A green lamp in each surge module proves that its varistor is still connected. Your part carries the lamp's current, about 1 mA at mains voltage, from the varistor's electrode to the lamp board.

Datum: the electrode's contact pad is y = 0, z = 0, 2 mm across. x = 0 is the plastic surface round it, and the pad lies 0.1 mm below.
- Lamp board: faces at y = -9.7 and -8.1, with 2.2 mm holes at x = 0.6, z = 18.3 and 21.8.
- Clamp: a housing rib at y = -3.3, 1.4 mm thick, leaves 0.3 mm above the surface from z = 16.7 to 21.8. Below that it touches the surface.
- Trip: when the module fails, an insulating plate at x = 0.1 to 1.3 slides in from z = -4 to z = 8. It must get between contact and pad and break the circuit.

The touch must be reliable from -25 to 60 °C without adjustment. Make 60,000 a year.

A lamp contact needs steady pressure, not section, so I stamp it from 0.3 mm phosphor bronze, which also fills the gap under the clamp exactly.

The flat root ends in two tails, 1.6 mm wide, for the two holes. Two tails stop it from turning on the board, and the rib holds the root down so the solder does not carry the spring's load.

From there an arm 2.6 mm wide runs 17.5 mm to the pad. It is formed to press 1.5 mm past its seat. Its stiffness is 3 × 110,000 × 0.00585/17.5³ = 0.36 N/mm, so it then touches with about 0.5 N.

The model shows the arm free, before the pad pushes it back. If the upper bend of the raised part turned only 30°, the arm would just touch the pad and press with no force. This bend lies 14.1 mm from the pad, so I turn it 36° toward the pad: 14.1 × sin 6° = 1.5 mm.

Once seated, the middle of the arm stands about 1.4 mm off the surface, and it rises further as the plate lifts the contact, which lets the 1.3 mm high plate pass beneath. Both ends of that raised part then slope at about 30°. Beyond the pad the toe rises at the same angle, to more than 1.3 mm, so the plate enters under it and lifts the contact away instead of jamming against it.

The model, in build123d:

```python
"""Status contact, drawn free: its arm reaches 1.5 mm past its seat on the pad.

The brief's datum lies at x = -0.605, y = 15.9, z = -13 here; the axes run the same way.
"""

from math import cos, radians, tan
from build123d import *

T, R = 1.21, 1.2  # defaults of bent(), not used for this part
RIB = 1.4
PLAY = 0.2
BRASS = 1.21
BED = -BRASS / 2  # the plastic surface round the pad, x = 0 in the brief
TAIL_W = 1.6
STATUS_TAILS = (5.3, 8.8)
PCB, LAMP_BOARD_Y = 1.6, 6.2
FUSE_T = 0.3
FUSE_R = 1
TOE = 1.8
ALLOY_T = 0.1
STATUS_Y = 15.9
STATUS_Z = -13
STATUS_W = 2.6
STATUS_ROOT = 3.7
STATUS_RISE = 1.5
STATUS_SLOPE = 30
STATUS_FREE = 6  # degrees that the upper bend of the raised part turns further, for the preload
WING_Y = 13.5
FRONT_RIB = WING_Y - PLAY - RIB / 2


def span(size, middle=0):
    return middle - size / 2, middle + size / 2


def bent(path, t=T, r=R):
    """Section of a strip that is bent along this middle line."""
    points = [Vector(p) for p in path]
    ways = [(b - a).normalized() for a, b in zip(points, points[1:])]
    left, right = [], []
    for p, a, b in zip(points, ways[:1] + ways, ways + ways[-1:]):
        out = Vector(0, 0, 1).cross(a + b) * (t / 2 / (1 + a.dot(b)))
        radii = (0, 0) if a is b else (r, r + t) if a.cross(b).Z > 0 else (r + t, r)
        left.append(((p + out).X, (p + out).Y, radii[0]))
        right.append(((p - out).X, (p - out).Y, radii[1]))
    return right + left[::-1]


def plane(axis, at):
    """Sketch plane square to an axis. X: (y, z); Y: (x, z); Z: (x, y)."""
    return {"X": Plane.YZ.offset(at), "Y": Plane.XZ.offset(-at), "Z": Plane.XY.offset(at)}[axis]


def pad(axis, reach, corners, draft=0, mode=Mode.ADD):
    """Sketches corners (u, v, radius) and extrudes them from one level on the axis to another."""
    start, end = (plane(axis, at) for at in reach)
    with BuildSketch(start) as sketch:
        Polygon(*[c[:2] for c in corners], align=None)
        for u, v, *r in corners:
            if any(r):
                fillet(sketch.vertices().sort_by_distance((u, v))[0], r[0])
    way = end.origin - start.origin
    solid = Solid.extrude(sketch.sketch.face(), way)
    if draft:
        flanks = solid.faces().filter_by(start, reverse=True)
        solid = solid.draft(flanks, Plane(start.origin, z_dir=way), draft)
    add(solid, mode=mode)
    return solid


TAIL_TIP = LAMP_BOARD_Y - 1
STATUS_RUN = 1 / tan(radians(STATUS_SLOPE))
STATUS_DIP = ALLOY_T + (FUSE_R + FUSE_T / 2) * (1 / cos(radians(STATUS_SLOPE)) - 1)
STATUS_PATH = [(BED + FUSE_T / 2 + x, z) for x, z in (
    (0, STATUS_TAILS[0] - TAIL_W / 2), (0, STATUS_ROOT), (STATUS_RISE, STATUS_ROOT - STATUS_RISE * STATUS_RUN),
    (STATUS_RISE, STATUS_Z + (STATUS_RISE + STATUS_DIP) * STATUS_RUN), (-STATUS_DIP, STATUS_Z),
    (TOE, STATUS_Z - (TOE + STATUS_DIP) * STATUS_RUN))]
# That path just touches the pad. In the free arm, all beyond the upper bend leans further toward the pad
UPPER_BEND = Vector(STATUS_PATH[2])
FREE_PATH = STATUS_PATH[:3] + [UPPER_BEND + (Vector(p) - UPPER_BEND).rotate(Axis.Z, -STATUS_FREE) for p in STATUS_PATH[3:]]


def status_root():
    """Outline (y, z) of the flat root with its two tails, from one edge of the arm round to the other."""
    (a, b), (c, d), board = *[span(TAIL_W, z) for z in STATUS_TAILS], LAMP_BOARD_Y + PCB
    return [(STATUS_Y + STATUS_W / 2, a), (FRONT_RIB, d), (TAIL_TIP, d), (TAIL_TIP, c), (board, c), (board, b),
            (TAIL_TIP, b), (TAIL_TIP, a), (STATUS_Y - STATUS_W / 2, a)]


with BuildPart() as contact:
    pad("X", (BED, BED + FUSE_T), status_root())
    pad("Y", span(STATUS_W, STATUS_Y), bent(FREE_PATH, FUSE_T, FUSE_R))

result = contact.part
```
